The roll axis of a robot arm is driven by a spur pinion whose backlash would show at the torch. This part is the pinion's second, sprung half. Heights are from the end face of the fixed half's teeth, against which this part lies.

- Wheel: module 1.5, 72 teeth, 20°, centre distance 87.75 mm. Its teeth reach up to height 6.
- The fixed half has 45 teeth and a hub of 41.95 mm on which this part turns.
- At 25.5 mm radius stand a 5 mm pin of the fixed half at 0°, which passes through this part, and a removable 4 mm setting pin at 18°. This part carries its own 5 mm pin at 36°. Counted anticlockwise from the spring's side, a tooth of each half is centred at 5° while the setting pin is in.
- A C-shaped spring lies on its outer face and draws the two pins together with about 10 N m.
- In work the halves turn by about 0.2° against each other.
- 200 a year.

It needs the same teeth as the fixed half, so 45 at module 1.5, with a 70.5 mm tip diameter. The 6 mm width uses all that is left of the wheel's face.

The blank is turned from tempered 42CrMo4 tube and hobbed, and the teeth are induction hardened. The spring loads them with 10 N m / 33.75 mm = about 300 N, light for 6 mm of face.

The 42 mm bore is ground, with 0.05 mm of play on the hub, because the part creeps on it at every reversal.

Three holes lie on the 25.5 mm radius. The fixed half's pin passes through a 6 mm hole, whose 0.5 mm of play each side allows about 1.1°, well over the 0.2° needed. The part's own pin is pressed into a reamed 5 mm hole. A reamed 4 mm hole takes the setting pin, which lines up both sets of teeth for fitting.

CAD program (build123d, mm):

```python
"""Scissor gear. Here z = 0 is the fixed half's back, 13 mm below the end face of its teeth, and the fixed half's pin stands at 147 degrees."""

import math
from collections import namedtuple
from functools import cache
from build123d import *

Holes = namedtuple("Holes", "name axis points mouth end d kind")
Seat = namedtuple("Seat", "name axis at mouth floor d cored fit", defaults=(0, False))
Groove = namedtuple("Groove", "name axis at mouth floor d")
EdgeBreak = namedtuple("EdgeBreak", "name axis outline mouth floor inside", defaults=(False,))
Gear = namedtuple("Gear", "module teeth z0 z1 shift lapped", defaults=(0, False))
O = (0, 0)


def ring(pcd, count, start=0.0, at=O):
    """Points on a bolt circle."""
    turns = [math.radians(start + 360 * k / count) for k in range(count)]
    return tuple((at[0] + pcd / 2 * math.cos(a), at[1] + pcd / 2 * math.sin(a)) for a in turns)


def polar(r, angle, at=O):
    return ring(2 * r, 1, angle, at)[0]


def disc(d, at=O):
    return [(*at, d / 2)]


def steps(z, *lands):
    """A stepped run of a turned profile from height z: each land is (diameter, height at which it ends)."""
    starts = [z, *(end for _, end in lands)]
    return [point for (d, end), start in zip(lands, starts) for point in ((d, start), (d, end))]


PITCH = {3: 0.5, 4: 0.7, 5: 0.8, 6: 1, 8: 1.25, 10: 1.5, 12: 1.75, 16: 2, 20: 2.5}
TAP_DRILL = {3: 2.5, 4: 3.3, 5: 4.2, 6: 5, 8: 6.8, 10: 8.5, 12: 10.2, 16: 14, 20: 17.5}
LEAD_IN = 0.5
PRESSURE_ANGLE, BACKLASH, LAPPED_BACKLASH = 20, 0.06, 0.005  # the backlash comes off each gear of a pair
EDGE_BREAK = 0.4  # not used on this part
SCISSOR_GEAR = Gear(1.5, 45, 13, 19)


def tip(gear):
    return gear.module * (gear.teeth + 2 + 2 * gear.shift)


def backlash(gear):
    return LAPPED_BACKLASH if gear.lapped else BACKLASH


SCISSOR_HUB = 42
SETTING_ANGLE, SETTING_PIN_D = 165, 4
SCISSOR_R = 25.5
SCISSOR_PIN_D = 5
SCISSOR_PINS = (SETTING_ANGLE - 18, SETTING_ANGLE + 18)
PINION_PIN, SCISSOR_PIN, SETTING_PIN = (polar(SCISSOR_R, angle) for angle in (*SCISSOR_PINS, SETTING_ANGLE))
SCISSOR_BLANK = steps(SCISSOR_GEAR.z0, (tip(SCISSOR_GEAR), SCISSOR_GEAR.z1)), steps(SCISSOR_GEAR.z0, (SCISSOR_HUB, SCISSOR_GEAR.z1))
SCISSOR_HOLES = [Holes("pin way", "Z", [PINION_PIN], SCISSOR_GEAR.z1, SCISSOR_GEAR.z0, SCISSOR_PIN_D + 1, "through"),
                 Holes("pin hole", "Z", [SCISSOR_PIN], SCISSOR_GEAR.z1, SCISSOR_GEAR.z0, SCISSOR_PIN_D, "reamed through"),
                 Holes("setting hole", "Z", [SETTING_PIN], SCISSOR_GEAR.z1, SCISSOR_GEAR.z0, SETTING_PIN_D, "reamed through")]
WAY = {"X": Vector(1, 0, 0), "Y": Vector(0, 1, 0), "Z": Vector(0, 0, 1)}
CUT = Mode.SUBTRACT
HANGING = (Align.CENTER, Align.CENTER, Align.MAX)


def level(axis, h):
    """The sketch plane across an axis at the coordinate h."""
    return {"X": Plane.YZ.offset(h), "Y": Plane.XZ.offset(-h), "Z": Plane.XY.offset(h)}[axis]


def spot(axis, at, h):
    return Vector({"X": (h, *at), "Y": (at[0], h, at[1]), "Z": (*at, h)}[axis])


def toward(axis, at, h, sign=1):
    """A place whose z runs along the axis, or against it."""
    return Location(Plane(spot(axis, at, h), x_dir=WAY["Y" if axis == "X" else "X"], z_dir=WAY[axis] * sign))


def strands(outline):
    """The straight runs of an outline, each from one circle to the next."""
    runs = []
    for (u0, v0, r0), (u1, v1, r1) in zip(outline, [*outline[1:], outline[0]]):
        heading = math.atan2(v1 - v0, u1 - u0) - math.asin((r1 - r0) / math.hypot(u1 - u0, v1 - v0))
        out = Vector(math.sin(heading), -math.cos(heading))
        runs.append((Vector(u0, v0) + out * r0, Vector(u1, v1) + out * r1))
    return runs


def sketch(plane, outline):
    with BuildSketch(plane) as drawn:
        if len(outline) == 1:
            with Locations(outline[0][:2]):
                Circle(outline[0][2])
        else:
            runs = strands(outline)
            with BuildLine():
                for (start, end), (onward, _) in zip(runs, [*runs[1:], runs[0]]):
                    Line(start, end)
                    if (onward - end).length > 1e-6:
                        TangentArc(end, onward, tangent=end - start)
            make_face()
    return drawn.sketch


def slab(outline, h0, h1, axis="Z", mode=Mode.ADD, draft=0):
    """Extrudes an outline from h0 to h1; with draft it narrows on the way."""
    face, way = sketch(level(axis, h0), outline).face(), WAY[axis] * math.copysign(1, h1 - h0)
    return extrude(face if face.normal_at().dot(way) > 0 else -face, abs(h1 - h0), taper=draft, mode=mode)


def rod(d, h0, h1, axis="Z", at=O, mode=Mode.ADD, draft=0):
    return slab(disc(d, at), h0, h1, axis, mode, draft)


def turned(profile, axis="Z", at=O, mode=Mode.ADD):
    """Revolves a closed profile about an axis."""
    across = WAY["Y" if axis == "X" else "X"]
    with BuildSketch(Plane(spot(axis, at, 0), x_dir=across, z_dir=across.cross(WAY[axis]))) as half:
        Polygon(*[(d / 2, h) for d, h in profile], align=None)
    return revolve(half.sketch, Axis(spot(axis, at, 0), WAY[axis]), mode=mode)


def contour(outside, inside):
    """The closed profile of a turned piece, with a lead-in on every square outer corner."""
    points = [*outside, *(inside[::-1] or [(0, outside[-1][1]), (0, outside[0][1])])]
    corners, profile = [Vector(d / 2, h) for d, h in points], []
    for before, here, after in zip([corners[-1], *corners], corners, [*corners[1:], corners[0]]):
        a, b = here - before, after - here
        size = min(LEAD_IN, 0.3 * a.length, 0.3 * b.length)
        square_corner = here.X > 0 and a.normalized().cross(b.normalized()).Z > 0.999
        profile += [here - a.normalized() * size, here + b.normalized() * size] if square_corner else [here]
    return [(2 * p.X, p.Y) for p in profile]


def bores(points, d, mouth, end, axis="Z", mode=CUT):
    with Locations(*[toward(axis, p, mouth, math.copysign(1, mouth - end)) for p in points]):
        Cylinder(d / 2, abs(mouth - end), align=HANGING, mode=mode)


def pilot(holes):
    """Diameter and depth of the drilled hole under a thread or a reamed fit."""
    depth = abs(holes.mouth - holes.end)
    return (TAP_DRILL[holes.d], depth + 2 * PITCH[holes.d]) if "tapped" in holes.kind else (round(holes.d) - (0.2 if holes.d <= 13 else 0.5), depth + 1)


def machine(cuts):
    """Takes faces, seats, pockets and holes out of the piece in hand."""
    for cut in cuts:
        if isinstance(cut, Holes):
            bores(cut.points, cut.d, cut.mouth, cut.end, cut.axis)
            if cut.kind == "tapped":
                d, depth = pilot(cut)
                bores(cut.points, d, cut.mouth, cut.mouth + math.copysign(depth, cut.end - cut.mouth), cut.axis)
        elif isinstance(cut, Seat):
            lead = [(cut.d + 2 * LEAD_IN, cut.mouth), (cut.d, cut.mouth + math.copysign(LEAD_IN, cut.floor - cut.mouth))] if cut.fit else [(cut.d, cut.mouth)]
            turned([(0, cut.mouth), *lead, (cut.d, cut.floor), (0, cut.floor)], cut.axis, cut.at, CUT)
        elif isinstance(cut, Groove):
            rod(cut.d, cut.mouth, cut.floor, cut.axis, cut.at, CUT)
        elif isinstance(cut, EdgeBreak):
            rim = sketch(level(cut.axis, cut.mouth), cut.outline).wire()
            chamfer([edge for edge in edges() if rim.distance_to(edge @ 0.5) < 1e-3], EDGE_BREAK)
        else:
            slab(cut.outline, cut.mouth, cut.floor, cut.axis, CUT)


def flank(module, count, thinned, shift=0.0, addendum=1.0):
    """Radius and half tooth angle at the root and at three points of an involute flank."""
    pitch, angle = module * count / 2, math.radians(PRESSURE_ANGLE)
    base, root, top = pitch * math.cos(angle), pitch + module * (shift - 1.25), pitch + module * (shift + addendum)
    half = (module * (math.pi / 2 + 2 * shift * math.tan(angle)) - thinned) / (2 * pitch) + math.tan(angle) - angle
    low = max(base, root + 0.2 * module)
    return [(r, half - math.tan(math.acos(base / max(r, low))) + math.acos(base / max(r, low))) for r in (root, low, (low + top) / 2, top)]


def teeth(gear):
    """Cuts the gaps of a spur gear, leaving a tooth on +x."""
    side, step, edges = flank(gear.module, gear.teeth, backlash(gear), gear.shift, 1.1), 360 / gear.teeth, []
    for k in range(gear.teeth):
        up, down, onward = ([Vector(r, 0, gear.z0).rotate(Axis.Z, n * step + way * math.degrees(a)) for r, a in side] for n, way in ((k, -1), (k, 1), (k + 1, -1)))
        edges += [Edge.make_line(*up[:2]), Edge.make_three_point_arc(*up[1:]), Edge.make_line(up[3], down[3]),
                  Edge.make_three_point_arc(*down[:0:-1]), Edge.make_line(down[1], down[0]), Edge.make_line(down[0], onward[0])]
    gaps = Face(Wire.make_circle(tip(gear) / 2 + 1, level("Z", gear.z0)), [Wire(edges)])
    extrude(gaps, gear.z1 - gear.z0, dir=WAY["Z"], clean=False, mode=CUT)


def lathe_piece(blank, holes=(), gear=None):
    with BuildPart() as piece:
        turned(contour(*blank))
        if gear:
            teeth(gear)
        machine(holes)
    return piece.part


@cache
def make_scissor_gear():
    return lathe_piece(SCISSOR_BLANK, SCISSOR_HOLES, SCISSOR_GEAR)


result = make_scissor_gear()
```
